Live metal sits close under the earthed steel lid of a mains power supply, and we want an insulating barrier there. Datum: case left side, inlet face, underside; x, y, z in mm.

- Lid: underside at z 37.7, sunk to 37.3 over a label recess (x 3.7–75.7, y 65–163). Its left skirt's inner face is at x 0.8.
- Live heat sink: up to z 36.2 and out to x 3.5, between y 55.5 and 127.5.
- Circuit board: starts at y 26.
- Base: a ledge under the lid from x 77.5; a low left wall up to z 6; a screw lug on the left from y 175.

The barrier goes in with the lid and must stay up when it is lifted. Air beside it may reach 70 °C. Flame-retardant. One per unit, 200,000 a year.

Only 1.1 mm separates the sink from the lid, so the barrier has to be thin: PC V0 film, 0.4 mm. It leaves 0.7 mm of air above the sink.

One sheet covers both lid and skirt, with a single fold along the left edge, so there is no seam next to the sink's fins. It is cut flat on a steel-rule die, about 106 × 147.5 mm, then creased, and held by adhesive.

The film starts at the board's front edge, y 26, and ends at y 173.5, which is 1.5 mm short of the screw lug. On the right it stops 0.5 mm before the ledge. The side flap ends at z 6.5, just above the base's low wall, so it does not catch when the lid goes on.

The model, in OpenSCAD:

```openscad
/*
Cover liner. Insulating film under the cover and inside its skirt.
*/

$fn = 96;

H = 38.5;
REAR = 185.5;
T = 0.8;  // the lid's steel sheet, and so the x of its skirt's inner face
TOP = H - T;
LEDGE_X = 77.5;
RECESS_H = 0.4;
FILM = 0.4;
BOARD_Y = 26;

r = 2 * FILM;
z = TOP - RECESS_H;
start = BOARD_Y;
end = REAR - 12;

// points of a quarter or other arc about c, from angle a to angle b
function arc(c, radius, a, b, n = $fn / 4) = [
    for (i = [0 : n])
        let (t = a + (b - a) * i / n)
        c + radius * [cos(t), sin(t)]
];

module profile() {
    bend = [T + r, z - r];
    polygon(concat(
        [[T, 6.5]],
        arc(bend, r, 180, 90),
        [[LEDGE_X - 0.5, z], [LEDGE_X - 0.5, z - FILM]],
        arc(bend, r - FILM, 90, 180),
        [[T + FILM, 6.5]]
    ));
}

translate([0, end, 0])
    rotate([90, 0, 0])
        linear_extrude(height = end - start)
            profile();
```
